Four nuts raise this plate, and a turntable with a 1,500 kg pallet stands on it.

Datum: the lift's axis at the plate's underside; x across, y to the rear.

- Nuts below at (±141.4, ±141.4): spigot 46, flange 76, four M6 on 62. Up to 10 kN each. For timing, each must turn at least 4 degrees either way before tightening.
- Guide bushes below at (±200, 0), with the same faces.
- Slewing ring on top: fixed ring 214 to 270, eight M8 on 236 from 22.5 degrees, two 10 mm dowels on 236 at 0 and 180. Its toothed ring turns 8 above the seat, out to radius 177.5.
- Reducer below at (-35.7, 196.8): pilot 80, face 112, four M6 on 100.
- M12 switch at (-60.8, 60.8).
- The middle 120 stays open for a camera.
- Tilting moment: 2.8 kN m.
- Volume: 200 a year.

The load comes in on a ring and leaves at four corners, so the plate is a full square, 367 mm wide, with a nut in each round corner. Two lobes reach out to the guides and an ear to the reducer. It is 15 mm S355, laser-cut. The central hole is 196 mm, with a small ear inward for the switch.

Nuts, bushes and reducer all hang from below. Their bores and 0.5 mm deep spot faces are cut in one set-up, together with the dowel holes, which keeps screws, guides and ring in line. The ring's seat is faced on top.

The nuts' screws pass through slots 6 mm longer than they are wide. At a radius of 31 mm that lets a nut turn 5 degrees each way. The screw heads stand 6.5 mm above the ring's seat, so the toothed ring clears them by 1.5 mm. Zinc plating keeps the seats true.

The model, in CadQuery:

```python
"""Lift plate."""

import math
import cadquery as cq


def polar(radius, angle):
    return radius * math.cos(math.radians(angle)), radius * math.sin(math.radians(angle))


def circle_of(count, diameter, start=0):
    return [polar(diameter / 2, start + 360 * k / count) for k in range(count)]


def around(centres, points):
    return [(cx + x, cy + y) for cx, cy in centres for x, y in points]


CLEAR = {3: 3.4, 4: 4.5, 5: 5.5, 6: 6.6, 8: 9, 10: 11, 12: 12.5}
LEAD_IN = 0.5  # chamfer of bores, spigots and shaft ends
FACING = 0.5  # milled off raw plate where a seat must be flat
SPOT = 2  # a spot face is so much wider than the plate's lobe or ear round it, so that no raw rim is left
TURN_GEAR = {"pilot": 80, "circle": 100, "screw": 6}
MODULE = 2.5
IDLER_TEETH = 112
SCREW_TEETH = 48
SCREW_CIRCLE = MODULE * (IDLER_TEETH + SCREW_TEETH)
SCREWS = circle_of(4, SCREW_CIRCLE, -45)
GUIDES = circle_of(2, SCREW_CIRCLE)
PLATE_T = 15
PLATE_HOLE = 196
PLATE_LOBE = 84
PLATE_EAR = 116
PLATE_R = 15
PLATE_W = 2 * SCREWS[0][0] + PLATE_LOBE  # a full square, with a nut in each round corner
RIDER_SPIGOT = 46
RIDER_CIRCLE = 62
RIDER_HOLES = circle_of(4, RIDER_CIRCLE, 45)
RIDER_SLOT = 6  # the slots for a nut's screws let it turn 5 degrees each way, more than half a tooth of its screw's gear
SWITCH_D = 12
RING_TEETH = 140
TURN_TEETH = 20
RING_INNER_HOLES = circle_of(8, 236, 22.5)
RING_DOWELS = circle_of(2, 236)
DOWEL_D = 10
TURN_ASIDE = 4 * 360 / RING_TEETH  # four teeth off the middle, its reducer sinks past the battery
TURN_PINION = polar(MODULE * (RING_TEETH + TURN_TEETH) / 2, 90 + TURN_ASIDE)
RING_SEAT = (208, 272)
ZERO_ANGLE, ZERO_R, ZERO_EAR = 135, 86, 40  # the zero switch looks up through the ring at two long lugs of the column's foot


def mouths(part, z, *diameters):
    """The edges of all holes of these diameters in the face at z."""
    return part.edges("%CIRCLE").filter(
        lambda e: e.IsClosed() and abs(e.Center().z - z) < 1e-3 and any(abs(2 * e.radius() - d) < 1e-3 for d in diameters)
    )


ZERO_SWITCH = polar(ZERO_R, ZERO_ANGLE)
PLATE_SEATS = ((SCREWS + GUIDES, RIDER_SPIGOT, PLATE_LOBE), ([TURN_PINION], TURN_GEAR["pilot"], PLATE_EAR))


def is_root(edge):
    x, y = abs(edge.Center().x), abs(edge.Center().y)
    return abs(max(x, y) - PLATE_W / 2) < 1e-4 and min(x, y) < PLATE_EAR


def make_lift_plate():
    """Its raw underside lies on z = 0."""
    plate = (
        cq.Workplane("XY", origin=(0, 0, PLATE_T))
        .rect(PLATE_W, PLATE_W)
        .extrude(-PLATE_T)
        .edges("|Z")
        .fillet(PLATE_LOBE / 2)
        .union(cq.Workplane("XY").slot2D(SCREW_CIRCLE + PLATE_LOBE, PLATE_LOBE).extrude(PLATE_T))
        .union(cq.Workplane("XY").pushPoints([TURN_PINION]).circle(PLATE_EAR / 2).extrude(PLATE_T))
    )
    plate = plate.edges("|Z").filter(is_root).fillet(PLATE_R)  # the roots of the guides' lobes and the reducer's ear
    plate = plate.cut(cq.Workplane("XY").circle(PLATE_HOLE / 2).extrude(PLATE_T))
    zero_ear = (
        cq.Workplane("XY", origin=(*polar(PLATE_HOLE / 2, ZERO_ANGLE), 0))
        .slot2D(PLATE_HOLE - 2 * ZERO_R + ZERO_EAR, ZERO_EAR, ZERO_ANGLE)
        .extrude(PLATE_T)
    )
    plate = plate.union(zero_ear)
    for x, y in SCREWS:
        slots = (
            cq.Workplane("XY", origin=(x, y, 0))
            .polarArray(RIDER_CIRCLE / 2, 45, 360, len(RIDER_HOLES))
            .slot2D(RIDER_SLOT + CLEAR[6], CLEAR[6], 90)
            .extrude(PLATE_T)
        )
        plate = plate.cut(slots)

    # the slewing ring's seat
    ring_seat = (
        cq.Workplane("XY", origin=(0, 0, PLATE_T))
        .circle(RING_SEAT[1] / 2)
        .circle(RING_SEAT[0] / 2)
        .extrude(-FACING)
    )
    plate = plate.cut(ring_seat)

    for points, bore, flange in PLATE_SEATS:
        spots = cq.Workplane("XY").pushPoints(points).circle((flange + SPOT) / 2).extrude(FACING)
        plate = plate.pushPoints(points).hole(bore).cut(spots)
    plate = (
        plate.pushPoints(around(GUIDES, RIDER_HOLES))
        .hole(CLEAR[6])
        .pushPoints(around([TURN_PINION], circle_of(4, TURN_GEAR["circle"], 45)))
        .hole(CLEAR[TURN_GEAR["screw"]])
    )
    plate = mouths(plate, FACING, RIDER_SPIGOT, TURN_GEAR["pilot"]).chamfer(LEAD_IN)
    return (
        plate.pushPoints(RING_INNER_HOLES)
        .hole(8)
        .pushPoints(RING_DOWELS)
        .hole(DOWEL_D)
        .pushPoints([ZERO_SWITCH])
        .hole(CLEAR[SWITCH_D])
    )


result = make_lift_plate()
```
